A drone's arm plugs into its body by this part, which stays on the arm, carries the wires through its middle and keeps rain out of the joint. Distances run outward from the face of the body's socket. The socket's bore is 33 H7, with bearing lands from -8.8 to -16 mm and beyond -42 mm, and a key slot 3.1 mm wide and 7.3 mm long at its mouth, on top for two of a drone's arms and underneath for the other two; a screwed collar with a 35.3 mm lip pulls on whatever lies between 0 and 3 mm. The arm's tube starts at 7 mm with a bore of 33.8 mm that narrows by 0.6° a side, a rib 2.8 mm wide along its top from 32.5 mm on, and a 3.1 mm hole through its underside at 21 mm for a 3 mm lock pin. A connector with a 30.4 mm body and a 2.9 mm lug enters the inner end at -50 mm. The rotor lifts 42 N at 230 mm; crews plug it daily; 2,000 a year.

Daily plugging and 9.7 N m of bending call for a hard, accurate tube, so I turn it from aluminium 7075-T6 and anodise it. Seat and flange are cut in one chucking, which keeps them square to each other.

The nose is drawn 32.95 mm across, with the most play that H7/g6 allows, 0.05 mm; as made it must measure 32.975 to 32.991 mm after anodising. It is 50 mm long, so it reaches both lands. A 38 mm flange, 3 mm thick, gives the collar its hold, and a 35 mm neck passes the lip. The tail follows the arm's taper with 0.1 mm for glue over 28 mm; a cross hole at 21 mm takes a lock pin, should the glue fail.

A groove at -13 mm holds an O-ring on the outer land. There the 30.6 mm bore narrows to 27.6 mm, which keeps 1.5 mm of wall under the groove: 10.2 N m over 951 mm³ is 11 MPa.

A hole at -5.5 mm takes a 3 mm key pin. The tail has a notch on both sides for the arm's rib, so one part serves with its key up or down.

The part in CadQuery (millimetres):

```python
"""Spigot."""

from math import radians, tan
import cadquery as cq

ARM_REACH = 500
DRAFT = 0.6  # of cores, bosses and ribs
LEAN = tan(radians(DRAFT))
BOND = 0.1  # glue line
COUPLING_X = 270
SEAT_D, SEAT_L, SEAT_PLAY = 33, 50, 0.05  # 33 H7/g6 after anodising, drawn with the most play of that fit
THREAD_D = 40
SEAL_GROOVE_D = 30.6
SEAL_GROOVE_W = 2.15
SEAL_GROOVE_Z = -13
FLANGE_D, FLANGE_T, NECK_D, NECK_END, TAIL_END = 38, 3, 35, 7, 35
SPIGOT_BORE, SPIGOT_WAIST_D, SPIGOT_WAIST = 30.6, 27.6, (-15, 0)
KEY_D = 3
KEY_Z = -5.5
NOTCH_W = 3.1
NOTCH_L = 4.5
SPIGOT_PIN_Z = 21
PRESS = 0.02  # interference of pressed pins and shafts
ARM_ROOT = COUPLING_X + NECK_END - ARM_REACH
ARM_D, ARM_WALL = 37, 1.6
SIDES = (1, -1)


def revolved(profile):
    """The closed outline [(radius, z), ...] turned about z."""
    return cq.Workplane("XZ").polyline(profile).close().revolve(360, (0, 0, 0), (0, 1, 0))


def notch(z, length, side=1):
    """A slot through one wall of a tube, open to its end at z."""
    return cq.Workplane("YZ").center(0, z).slot2D(2 * length, NOTCH_W, 90).extrude(side * THREAD_D)


def arm_bore(x):
    return ARM_D - 2 * ARM_WALL - 2 * LEAN * (x - ARM_ROOT)


def spigot_nose():
    """From the tip to the flange, without the groove."""
    r = (SEAT_D - SEAT_PLAY) / 2
    return [(r - 0.4, -SEAT_L), (r, 1 - SEAT_L), (r, 0), (FLANGE_D / 2, 0), (FLANGE_D / 2, FLANGE_T)]


def spigot_tail():
    """From the flange to the end that is bonded in the arm."""
    root, end = (arm_bore(ARM_ROOT + along) / 2 - BOND for along in (0, TAIL_END - NECK_END))
    return [(NECK_D / 2, FLANGE_T), (NECK_D / 2, NECK_END), (root, NECK_END), (end, TAIL_END - 1), (end - 0.4, TAIL_END)]


def spigot_inside():
    """From the tail to the tip."""
    bore, waist, (low, high) = SPIGOT_BORE / 2, SPIGOT_WAIST_D / 2, SPIGOT_WAIST
    return [(bore, TAIL_END), (bore, high + 1.5), (waist, high), (waist, low), (bore, low - 1.5), (bore, -SEAT_L)]


groove = (
    cq.Workplane("XY", origin=(0, 0, SEAL_GROOVE_Z))
    .circle(SEAT_D)
    .circle(SEAL_GROOVE_D / 2)
    .extrude(SEAL_GROOVE_W)
)
key_hole = cq.Workplane("YZ").center(0, KEY_Z).circle((KEY_D - PRESS) / 2).extrude(SEAT_D)
pin_hole = cq.Workplane("YZ").center(0, SPIGOT_PIN_Z).circle((KEY_D - PRESS) / 2).extrude(THREAD_D / 2, both=True)

spigot = (
    revolved(spigot_nose() + spigot_tail() + spigot_inside())
    .rotate((0, 0, 0), (0, 0, 1), 90)
    .cut(groove)
    .cut(key_hole)
    .cut(notch(-SEAT_L, NOTCH_L))
)
for s in SIDES:
    spigot = spigot.cut(notch(TAIL_END, NOTCH_L, s))
spigot = spigot.cut(pin_hole)

result = spigot
```
